Job: join a scanner's guide beam to one portal of its stand. Three portals per machine, so 75 pieces a year.

Datum is the middle of the portal's top face; X runs along the beam.

- Below: a 50 mm wide square tube running across the beam, to which the piece is welded.
- Above: the beam, 180 mm wide, its underside flat for 70 mm each side of the middle. It has four M6 threads at X ±45 and Y ±50 mm. The bolts come from below and carry 18 mm washers.
- The beam's underside sits 6 mm above the tube.
- The welded stand can be a millimetre out of place.
- Load: 1.5 kN down with the scanner at the end of its travel, and 1 kN along the beam if it jams.

The 6 mm between tube and beam sets the thickness, so this is a flat S235 plate, laser-cut with its holes and welded to the tube.

At 130 mm along the beam it passes the bolt rows by 20 mm. The bolts sit 20 mm outside the tube's sides, which leaves 11 mm between washer and tube for the weld and a socket. Across the beam it is 150 mm, or 25 mm past the bolts.

The holes are 9 mm for M6. That gives 1.5 mm each way for the welded stand, and the 18 mm washers still cover them.

If the full 1.5 kN bore on one edge, 40 mm out from the tube, the plate would see 1,500 × 40 / 900 = 67 MPa, well below yield. The corners have a 6 mm radius.

CAD program (build123d, mm):

```python
"""Beam pad."""

from itertools import product as grid
from build123d import *

DOWN = (0, 0, -1)
HANGING = (Align.CENTER, Align.CENTER, Align.MAX)
CUT = Mode.SUBTRACT


def pair(half, middle=0):
    return (middle - half, middle + half)


def seats(way, xs, ys, zs):
    """Places of fasteners on a grid; way is the side on which their heads lie."""
    rows = [v if isinstance(v, (tuple, list)) else (v,) for v in (xs, ys, zs)]
    return [Location(Plane(origin=p, z_dir=way)) for p in grid(*rows)]


PAD_L, PAD_W, PAD_T = 130, 150, 6
PAD_HOLES = seats(DOWN, pair(45), pair(50), 0)


def prism(sketch, plane, start, end, mode=Mode.ADD):
    extrude(plane.offset(start) * sketch, amount=end - start, dir=plane.z_dir, mode=mode)


def drill(places, d, below, above=0):
    """Holes on the axes of fasteners, from above their seats to below them."""
    with Locations(*[p * Pos(Z=above) for p in places]):
        Cylinder(d / 2, above + below, align=HANGING, mode=CUT)


def rounded(w, h, r, at=(0, 0)):
    with BuildSketch() as s, Locations(at):
        RectangleRounded(w, h, r) if r else Rectangle(w, h)
    return s.sketch


with BuildPart() as p:
    prism(rounded(PAD_L, PAD_W, 6), Plane.XY, 0, PAD_T)
    drill(PAD_HOLES, 9, PAD_T)  # play for the welded stand

result = p.part
```
